This gear takes 3 Nm from a 2.8 mm thick carrier plate and drives three planets in a 5:1 stage with a fixed ring of 60 teeth. The planets have 22 unshifted teeth, module 0.5, 20 degrees, and turn 9.5 mm off the axis. The datum is the mouth of a 6.5 mm bore, 22 mm deep, in the output spindle; the planets' teeth lie 0.4 to 9.7 mm above it and the plate's underside 13.6 mm above. Round the gear there is a room 9.6 mm across. The plate has no other bearing, so this part must keep it square, yet the gear must float slightly to share load. It needs 0.3 mm of end play each way, and turns at 1,280 rpm relative to the spindle, in grease. Volume: 1,000 a year.

For 5:1 in a 60-tooth ring the gear has 15 teeth. A shift of 0.55 prevents undercut, strengthens the roots and suits the 9.5 mm centres. Each mesh carries 3 Nm/(3 x 3.75 mm) = 267 N, so the steel is case-hardened 16MnCr5.

The hob runs straight through the whole toothed length. The last 2.8 mm is then only a smaller diameter, 8.24 mm, and serves as a spline pressed into the plate. One set-up cuts both, so they are in line.

Below the teeth a pilot, 6.46 mm across and 21 mm long, runs in the spindle's bore. Its 0.04 mm of play lets the gear float; over about 20 mm of base it allows only 0.11 degrees of tilt. The pilot touches on a 3 mm land at each end, and the 5.6 mm waist between them holds grease. With the 4 mm through bore, shear under the teeth is about 55 MPa.

The part in CadQuery (millimetres):

```python
"""Sun gear, with its spline above and its pilot below; z = 0 is the teeth's lower end, 0.3 above the mouth of the spindle's bore."""

from math import acos, cos, degrees, pi, radians, sin, tan
import cadquery as cq

LEAD_IN = 0.3  # chamfer on the ends of the teeth, spline and pilot
NOSE_Z = 25
FRONT_WALL_T = 2
BEARING_CARRIER_Z = NOSE_Z + FRONT_WALL_T
BEARING_CARRIER_L = 18
MODULE = 0.5
PRESSURE_ANGLE = 20
SUN_TEETH, SUN_SHIFT, SUN_D = 15, 0.55, 9  # 1180 MPa on its flanks at 3 Nm
BACKLASH = 0.03
SPLINE_D = 8.24  # the sun's teeth, turned down, are its spline; their tips are a press fit in the carrier plate
SUN_PILOT_D, SUN_PILOT_L, SUN_BORE = 6.46, 21, 4  # the pilot runs in the spindle's bore, on a land at each end
SUN_LAND_L, SUN_WAIST_D, SUN_RAMP_L = 3, 5.6, 1  # the waist between the lands holds grease
SHORT_PIN_L = 11.8
WIDE_WINDOW_L, NARROW_WINDOW_L = 10.1, 7  # room for each stage's planets, along the axis
CARRIER_Z = BEARING_CARRIER_Z + BEARING_CARRIER_L + 0.5
LOWER_CHEEK_T, UPPER_CHEEK_T = 3.8, 2.7
WINDOW_Z = CARRIER_Z + LOWER_CHEEK_T
CARRIER_TOP_Z = WINDOW_Z + WIDE_WINDOW_L + UPPER_CHEEK_T
COVER_T = 2
FIRST_CARRIER_T = SHORT_PIN_L - NARROW_WINDOW_L - COVER_T  # the carrier plate's thickness
WASHER_T = 0.5
END_PLAY = 0.3  # each way along the axis
FIRST_CARRIER_Z = CARRIER_TOP_Z + WASHER_T + END_PLAY
SUN_Z = WINDOW_Z + END_PLAY
SUN_W = FIRST_CARRIER_Z - SUN_Z


def polar(r, angle):
    return r * cos(radians(angle)), r * sin(radians(angle))


def half_section(*corners):
    """The half section of a round piece, from its (diameter, z) corners."""
    return cq.Workplane("XZ").polyline([(d / 2, z) for d, z in corners]).close()


def root_diameter(teeth, shift):
    return MODULE * (teeth - 2.5 + 2 * shift)


def flank(teeth, shift, root_d, tip_d, thinning):
    """(radius, degrees from the tooth's middle) up an involute flank."""
    pressure = radians(PRESSURE_ANGLE)
    base_r = MODULE * teeth / 2 * cos(pressure)
    at_base = (pi / 2 + 2 * shift * tan(pressure) - thinning / MODULE) / teeth + tan(pressure) - pressure
    start = max(base_r, root_d / 2)
    radii = [start + (tip_d / 2 - start) * k / 4 for k in range(5)]
    return [(r, degrees(at_base - tan(acos(base_r / r)) + acos(base_r / r))) for r in radii]


def gear_outline(teeth, shift, root_d, tip_d, thinning=BACKLASH):
    """A spur gear with a tooth on +x."""
    side = flank(teeth, shift, root_d, tip_d, thinning)
    (foot_r, foot), (tip_r, tip), root_r, pitch = side[0], side[-1], root_d / 2, 360 / teeth
    gear = cq.Workplane("XY").moveTo(*polar(root_r, -foot))
    for middle in (k * pitch for k in range(teeth)):
        if foot_r > root_r:
            gear = gear.lineTo(*polar(foot_r, middle - foot))
        gear = (
            gear.spline([polar(r, middle - angle) for r, angle in side[1:]], includeCurrent=True)
            .threePointArc(polar(tip_r, middle), polar(tip_r, middle + tip))
            .spline([polar(r, middle + angle) for r, angle in side[-2::-1]], includeCurrent=True)
        )
        if foot_r > root_r:
            gear = gear.lineTo(*polar(root_r, middle + foot))
        gear = gear.threePointArc(polar(root_r, middle + pitch / 2), polar(root_r, middle + pitch - foot))
    return gear.close()


top = SUN_W + FIRST_CARRIER_T
teeth = gear_outline(SUN_TEETH, SUN_SHIFT, root_diameter(SUN_TEETH, SUN_SHIFT), SUN_D).extrude(top)
around_spline = half_section(
    (SUN_D + 2, SUN_W), (SPLINE_D, SUN_W), (SPLINE_D, top - LEAD_IN), (SPLINE_D - 2 * LEAD_IN, top),
    (SUN_D + 2, top)).revolve(360, (0, 0), (0, 1))
below_teeth = half_section(
    (SUN_D + 2, 0), (SUN_D - 2 * LEAD_IN, 0), (SUN_D + 2, LEAD_IN + 1)).revolve(360, (0, 0), (0, 1))
pilot = half_section(
    (0, 0), (SUN_PILOT_D, 0),
    (SUN_PILOT_D, -SUN_LAND_L), (SUN_WAIST_D, -SUN_LAND_L - SUN_RAMP_L), (SUN_WAIST_D, SUN_LAND_L + SUN_RAMP_L - SUN_PILOT_L),
    (SUN_PILOT_D, SUN_LAND_L - SUN_PILOT_L), (SUN_PILOT_D, LEAD_IN - SUN_PILOT_L),
    (SUN_PILOT_D - 2 * LEAD_IN, -SUN_PILOT_L), (0, -SUN_PILOT_L)).revolve(360, (0, 0), (0, 1))

result = (
    teeth.cut(around_spline)
    .cut(below_teeth)
    .union(pilot)
    .faces("<Z").workplane()
    .hole(SUN_BORE)
)
```
